Each fin of a small unmanned aircraft ends in a flat foot, 25 mm across the span, 48 mm long and 4.5 mm thick, held from below by two M3 nylon screws, 16 mm ahead of and behind its middle. This part receives the foot inside the body. From the foot's middle on the belly's inner face, the foot's upper face lies 1.8 mm up, and an upright plywood rib stands 13.5 mm outboard; the belly rises toward that rib at about 4° and has a 26.6 x 49.6 mm opening for the foot. In a hard landing each screw pulls up to 230 N before it breaks, and the part must survive to take a new fin. 400 are needed a year.

The screws are meant to break, so everything above them must outlast 2 x 230 N. I bond the shoe into the corner between belly and rib, where it has two faces to hold by: a 4 mm rim on the belly and a 2 mm upstand, 15 mm high, on the rib.

The foot enters a recess with 0.8 mm of play on three sides and 1 mm toward the rib, and seats on a 2.5 mm floor. Over each screw the floor grows into a boss 10 mm wide that runs into the upstand. Its 4 mm hole takes a heat-set M3 insert with 3 mm of nylon on either side, so a broken screw is replaced in a metal thread.

The underside is cut to the belly's slope, which keeps the glue line even. PA12 from the powder printer makes this mix of slope, recess and bosses in one piece without tooling.

The model, in build123d:

```python
"""Fin shoe. Bonded into the corner between belly and joint rib; the fin's flat foot is screwed into its recess from below.

The origin is over the foot's middle, 0.3 above the belly's inner face, which leaves room for the glue; x runs outboard and z up."""

import math
from bisect import bisect
from functools import cache
from build123d import *

JOINT = 280
TIP = 1400
HALF_SPAN = 1600
STRAIGHT = 800  # from here to the tip cap the panel is a straight taper
REFLEX = 0.9  # share of the chord at which the mean line dips under it
WING_ROWS = [
    (0, 612, -100, 231, 198, 114, 13),
    (70, 584, -91, 232, 198, 111, 13),
    (140, 531, -67, 234, 198, 104, 12),
    (210, 480, -35, 236, 199, 93, 10),
    (JOINT, 440, 0, 237, 200, 79, 9),
    (380, 401, 37, 237, 204, 59, 7),
    (480, 371, 57, 235, 209, 44, 6),
    (620, 330, 62, 229, 212, 31, 4),
    (STRAIGHT, 276, 40, 219, 211, 24, 3),
    (TIP, 96, -72, 184, 192, 15, 1),
    (1520, 55, -94, 177, 187, 12, 1),
    (1575, 14, -104, 175, 184, 8, 0),
    (HALF_SPAN, -30, -108, 177, 182, 4, 0),
]
SPANS, *COLUMNS = zip(*WING_ROWS)
THICK_PLY = 6
RIB_FACE = JOINT - THICK_PLY
FOOT_AT, FOOT, FOOT_SEAT, FOOT_PLAY = (260.5, 100), (25, 48, 4.5), 1.5, 0.8
FIN_SCREWS = [(0, -16), (0, 16)]


@cache
def slopes(column):
    """Slopes of a spline through one column of the rows: level on the centreline, straight along the elevon."""
    gaps = [b - a for a, b in zip(SPANS, SPANS[1:])]
    rates = [(b - a) / gap for a, b, gap in zip(column, column[1:], gaps)]
    out, straight = [0, *rates[1:], 1.3 * rates[-1]], SPANS.index(STRAIGHT)
    out[straight + 1] = rates[straight]
    for k in [k for k in range(1, len(gaps)) if k - straight not in (0, 1)] * 30:
        out[k] = (gaps[k] * (3 * rates[k - 1] - out[k - 1]) + gaps[k - 1] * (3 * rates[k] - out[k + 1])) / (2 * (gaps[k - 1] + gaps[k]))
    return out


@cache
def station(x):
    """The row at any x."""
    k = min(bisect(SPANS, abs(x)), len(SPANS) - 1) - 1
    gap = SPANS[k + 1] - SPANS[k]
    t = (abs(x) - SPANS[k]) / gap
    return [c[k] + t * t * (3 - 2 * t) * (c[k + 1] - c[k]) + gap * t * (1 - t) * ((1 - t) * slopes(c)[k] - t * slopes(c)[k + 1]) for c in COLUMNS]


def half_thickness(s):
    """The NACA four-digit form at the share s of the chord, for a thickness of 1."""
    return 5 * (0.2969 * math.sqrt(s) - 0.126 * s - 0.3516 * s**2 + 0.2843 * s**3 - 0.1036 * s**4)


def foil(x, u):
    """A point of the skins' inner face; u is 0 at the leading edge, and 1 or -1 at the trailing edge above or below."""
    y0, y1, z0, z1, thick, camber = station(x)
    s = u * u
    mean = camber * 7 * s * (1 - s) * (1 - s / REFLEX)
    return y0 + (y1 - y0) * s, z0 + (z1 - z0) * s + mean + math.copysign(thick * half_thickness(s), u)


def skin_point(x, u, lift=0.0):
    """The same point, lifted outward square to the skin and kept in its section; the trailing edge is trimmed upright."""
    (y, z), (yu, zu), (yv, zv), (yx, zx) = foil(x, u), foil(x, min(u + 1e-5, 1)), foil(x, max(u - 1e-5, -1)), foil(x + 0.01, u)
    run = math.hypot(yu - yv, zu - zv)
    ny, nz = (zu - zv) / run, (yv - yu) / run
    lift *= math.hypot(1, ((yx - y) * ny + (zx - z) * nz) / 0.01)
    return x, y + lift * ny * (1 - u**6), z + lift * nz


def share(x, y, side, lift=0.0):
    """The u of the place above (side 1) or below (side -1) a point of the plan."""
    low, high = 0.0, 1.0
    for _ in range(26):
        mid = (low + high) / 2
        low, high = (mid, high) if skin_point(x, side * mid, lift)[1] > y else (low, mid)
    return side * low


def height(x, y, side, lift=0.0):
    return skin_point(x, share(x, y, side, lift), lift)[2]


def lean(x, y, side):
    """Degrees by which a skin falls to the right."""
    return math.degrees(math.atan(height(x - 0.5, y, side) - height(x + 0.5, y, side)))


def rod(d, z0, z1, x=0.0, y=0.0):
    return Solid.make_cylinder(d / 2, z1 - z0, Plane((x, y, z0)))


def block(x0, x1, y0, y1, z0, z1):
    return Solid.make_box(x1 - x0, y1 - y0, z1 - z0, Plane((x0, y0, z0)))


rib, (inboard, half) = RIB_FACE - FOOT_AT[0], (size / 2 + FOOT_PLAY for size in FOOT[:2])
with BuildPart() as shoe:
    add([block(-inboard - 4, rib, -half - 4, half + 4, -5, FOOT_SEAT + 2.5), block(rib - 2, rib, -half - 4, half + 4, 0, 16)])
    add([block(-5, rib, y - 5, y + 5, 0, FOOT_SEAT + 7) for _, y in FIN_SCREWS])
    split(bisect_by=Plane(Rot(0, lean(*FOOT_AT, -1), 0)), keep=Keep.TOP)
    add(block(-inboard, rib, -half, half, -5, FOOT_SEAT), mode=Mode.SUBTRACT)
    add([rod(4, 0, FOOT_SEAT + 7, *p) for p in FIN_SCREWS], mode=Mode.SUBTRACT)  # heat-set inserts M3

result = shoe.part
```
